Design the wheel centre that joins a rubber tyre to a gearmotor in a small toy robot, at 40,000 a year. With its inner face as datum, a steel 3 mm D-shaft, 2.5 mm across the flat, reaches 8.2 mm in and turns it with up to 0.05 N m; the tyre is 19 mm wide and 42 mm across, with a moulded bore of 30.8 mm for 3 mm at each edge and 28.8 mm between, joined by 45° steps, and wants 0.6 mm of stretch on the diameter. When a child leans on the robot the tyre takes 98 N, too much for the shaft alone, so the wheel may also bear upward on a fixed saddle of 3.6 mm radius about the axis, which begins 20.2 mm from the datum, with a wall at 22.3 mm. The gearmotor is held down by a rubber pad, against which it can rise up to 0.4 mm under such a load.

Half the job is a press fit that survives moulding scatter, the other half a second bearing point. The hub is ABS, injection moulded, with two slides for the tyre's bed.

The bed is 29.4 mm across between flanges of 31.4 mm, which gives the stretch and keeps the tyre from walking off sideways.

The bore is 3.1 mm, with a flat that presses 0.03 mm on the shaft's. Opposite, three small ribs stand 0.15 mm into the shaft's circle. The shaft crushes them, which pushes it against the flat and takes up the scatter.

Outside, the boss runs on as a 6.5 mm stub to 21.7 mm from the inner face. It turns 0.35 mm clear under the saddle, overlaps it by 1.5 mm, and touches only under a heavy load. The stub is cored 3.5 mm so that it doesn't sink.

A dished disc 1.8 mm thick joins boss and rim, backed by six 1 mm ribs.

CAD program (CadQuery, mm):

```python
"""Hub. Z runs outward from the inner face."""

import math
import cadquery as cq

FIN = 1
SKIN_DRAFT = 1  # degrees, on the boss and inside the rim, behind the disc
RIB_DRAFT = 0.6
PLAY = 0.1
LEAD_IN = 0.4
ROOT_R = 0.6  # in the corners at the roots of ribs and bosses
TRACK = 86.6
TYRE_W = 19
HUB_D, RIM_WALL, DISH_EDGE, DISH_MIDDLE = 31.4, 1.8, 2.5, 4
FLANGE_H = 1
FLANGE_W = 3
HUB_BOSS, HUB_CORE, HUB_RIBS, FLAT_GRIP = 6.5, 3.5, 6, 0.03
STUB_Y = 55.5
CRUSH, CRUSH_R, CRUSH_L, CRUSH_ANGLES = 0.15, 0.3, 4, (200, 270, 340)  # three ribs in the hub's bore, which the shaft flattens by CRUSH
GEARBOX_Y = 32
SHAFT_D = 3
SHAFT_FLAT = 2.5
SHAFT_L = 10


def lean(height, draft=RIB_DRAFT):
    return abs(height) * math.tan(math.radians(draft))


HUB_Y = (TRACK - TYRE_W) / 2


def tyre_seat(r):
    """The line on which the tyre sits, from the inner face outward: a bed between two flanges of radius r"""
    return [(r, 0), (r, FLANGE_W), (r - FLANGE_H, FLANGE_W + FLANGE_H), (r - FLANGE_H, TYRE_W - FLANGE_W - FLANGE_H), (r, TYRE_W - FLANGE_W), (r, TYRE_W)]


rim, boss = HUB_D / 2 - RIM_WALL, HUB_BOSS / 2
inner = rim - FLANGE_H
edge, middle = TYRE_W - DISH_EDGE, TYRE_W - DISH_MIDDLE
depth, stub = GEARBOX_Y + SHAFT_L - HUB_Y, STUB_Y - HUB_Y

outline = [
    (0, 0), (boss, 0), (boss + lean(middle, SKIN_DRAFT), middle - RIM_WALL), (inner, edge - RIM_WALL), (inner + lean(edge, SKIN_DRAFT), FLANGE_W), (rim, 0),
    *tyre_seat(HUB_D / 2),
    (rim, TYRE_W), (rim - lean(DISH_EDGE, 3), edge), (boss + lean(stub - middle), middle),
    (boss, stub), (HUB_CORE / 2, stub), (HUB_CORE / 2 - lean(stub - depth), depth + RIM_WALL), (0, depth + RIM_WALL),
    (0, 0),
]
section = (
    cq.Sketch()
    .polygon(outline)
    .vertices(cq.selectors.BoxSelector((boss, TYRE_W / 2, -1), (rim, TYRE_W, 1)))
    .fillet(RIM_WALL / 2)
)
hub = cq.Workplane("XZ").placeSketch(section).revolve(360, (0, 0, 0), (0, 1, 0))

# drafted ribs behind the disc, from the boss to the rim
root, tip = middle - PLAY, FLANGE_W + FLANGE_H
start, end = boss - 0.5, rim - PLAY
more = lean(root - tip)
fin = (
    cq.Workplane(cq.Plane(((start + end) / 2, 0, root), (1, 0, 0), (0, 0, -1)))
    .rect(end - start + 2 * more, FIN + 2 * more)
    .extrude(root - tip, taper=RIB_DRAFT)
)
for turn in range(0, 360, 360 // HUB_RIBS):
    hub = hub.union(fin.rotate((0, 0, 0), (0, 0, 1), turn))


def at_root(e):
    """Whether a rib meets the boss, the disc or the rim at this edge: along its sides, or in an arc at its tip"""
    if e.geomType() == "CIRCLE":
        return abs(e.Center().z - tip) < 0.001 and e.radius() < rim
    return e.geomType() != "LINE"


hub = hub.edges().filter(at_root).fillet(ROOT_R)

# for the 3 mm D-shaft
shaft = (
    cq.Sketch()
    .circle((SHAFT_D + PLAY) / 2)
    .push([(0, SHAFT_FLAT - FLAT_GRIP)])
    .rect(2 * SHAFT_D, SHAFT_D, mode="s")
)
hub = hub.cut(cq.Workplane("XY").placeSketch(shaft).extrude(depth))

# crush ribs press the shaft on the flat, and take up the moulding's scatter
crush_rib = (
    cq.Workplane("XZ")
    .polyline([(0, -1), (CRUSH_R - CRUSH - PLAY, -1), (CRUSH_R, 0), (CRUSH_R, CRUSH_L), (0, CRUSH_L)])
    .close()
    .revolve(360, (0, 0, 0), (0, 1, 0))
    .translate((SHAFT_D / 2 - CRUSH + CRUSH_R, 0, depth - CRUSH_L))
)
for turn in CRUSH_ANGLES:
    hub = hub.union(crush_rib.rotate((0, 0, 0), (0, 0, 1), turn))

hub = hub.cut(cq.Workplane(obj=cq.Solid.makeCone(SHAFT_D / 2 + LEAD_IN, SHAFT_D / 2 - 2 * LEAD_IN, 3 * LEAD_IN)))

result = hub
```
